- Job: cover a groove with ten screw heads round a robot arm, and keep oil mist and splashes out of it.
- The groove is 7.0 mm wide between two shoulders of 118 mm diameter. The seat between them is 117 mm across, with 1.5 mm of support along each edge and a 4 mm open gap in the middle.
- At one of the three places in each arm the seat is a thin plastic strip with a cut in it, which this part must hold down while the strip slides on a turning flange.
- It has to go on and off over the 118 mm skin, by hand, whenever the screws are tightened.
- 5 to 40 °C outside.
- Needed: 150 a year.

Oil mist and hand fitting point to nitrile rubber, stretched on. I cut the band from extruded tube: it has no join to open, and 150 a year need no mould. The tube is cut on a mandrel, so the edges come out square.

The tube's free bore is 113.5 mm, 3 % under the 117 mm seat. That stretch is what holds the band, seals both edges and keeps the cut strip down. Passing the 118 mm skin takes only 4 %.

In place the band is 6.7 mm wide, which gives 0.3 mm of play between the shoulders and at least 1.2 mm of support on each side. It is 1 mm thick and stands 0.4 to 0.5 mm proud of the skin, so a finger can catch its edge.

The model, in CadQuery:

```python
"""Elbow band, drawn as it sits, stretched on. The tube that it is cut from has a free bore of 113.5 mm, not the bore drawn here."""

import cadquery as cq

BAND_STRETCH = 0.2  # how far the drawn bore lies under the seat, on diameter; the free bore lies 3.5 under it
REBATE = 1.5
BAND, BAND_PROUD, BAND_PLAY = 0.5, 0.4, 0.3  # how far the band lies under the skin and stands over it; its end play

r = 59  # housing
gap = 4  # room for the ring screws' heads and washers, and for an open spanner; the band covers it

bore = 2 * (r - BAND) - BAND_STRETCH
outside = 2 * (r + BAND_PROUD)
band_width = gap + 2 * REBATE - BAND_PLAY

result = cq.Workplane("XY").circle(outside / 2).circle(bore / 2).extrude(band_width)
```
